- Job: carry a standing bar on the side of a paver clamp's arm. The clamp rests on this bar when it is lowered onto a layer.
- The arm is 40 x 40 mm steel tube with 8 mm corners. It is highly stressed and may not be drilled.
- Datum is the arm's axis. The bar, a 40 x 70 mm tube parallel to the arm, has its near face 35 mm to the side.
- Two M10 x 30 cap screws hold the bar, 35 mm below the axis and 70 mm apart along it. Their heads are on the arm's side, and they enter a 12 mm threaded strip behind the bar's 2 mm wall.
- The bar is unscrewed and moved when the paver thickness changes.
- Load: half the clamp's weight, 1.36 kN, upward on the bar, 170 mm along it from the middle of the two screws.
- Two per clamp, 300 a year, used outdoors.

Since the arm may not be drilled, the pad is welded to its side and hangs below it, where the screws can pass underneath.

It is 60 x 15 mm flat bar in S235, sawn to 100 mm and powder coated. The 15 mm fill the space between the arm's side and the bar. The 60 mm reach from 13 mm above the arm's axis to 47 mm below it: the upper part laps the arm for the weld, and the lower part holds the screws.

Two 10.5 mm holes are drilled in a jig, 15 mm from each end. The 16 mm screw heads sit under the arm with 7 mm to spare, so a key reaches them. Pad, bar wall and strip make 29 mm, which suits the 30 mm screw.

The load is small. 1.36 kN at the bar's middle, 35 mm from the arm's side, is 48 Nm over a 100 mm long pad, or 13 MPa. The 170 mm along the arm add 231 Nm in the pad's own plane, where it is 100 mm deep: another 9 MPa. Mild steel will do.

CAD program (FreeCAD, mm):

```python
"""Height pad. Origin in the middle of one sawn end: x through the thickness, y up, z along the arm, whose axis lies 17 mm higher.
PAD_Z and PAD_SCREW_Z are heights above the top of the layer, where the arm's axis is at 48; PAD_X and PAD_SCREWS are places along the arm from the layer's edge."""

import FreeCAD as App
import Part
from FreeCAD import Vector

PAD_FLAT = (15, 60)
PAD_X = -25
PAD_LENGTH = 100
PAD_Z, PAD_SCREWS, PAD_SCREW_Z, PAD_HOLE = 31, (-10, 60), 13, 10.5  # the height bars' screws pass under the arms
X = Vector(1, 0, 0)


def bore(part, diameter, depth, point, along):
    """Drills into the part from a point."""
    return part.cut(Part.makeCylinder(diameter / 2, depth, point, along))


def cross_holes(part, diameter, along, *points):
    """Drills right through the part."""
    for point in points:
        part = bore(part, diameter, 200, Vector(*point) - along * 100, along)
    return part


width, thickness = PAD_FLAT
pad = Part.makeBox(width, thickness, PAD_LENGTH, Vector(-width / 2, -thickness / 2, 0))
pad = cross_holes(pad, PAD_HOLE, X, *[(0, PAD_SCREW_Z - PAD_Z, x - PAD_X) for x in PAD_SCREWS])

result = pad
Part.show(result)
```
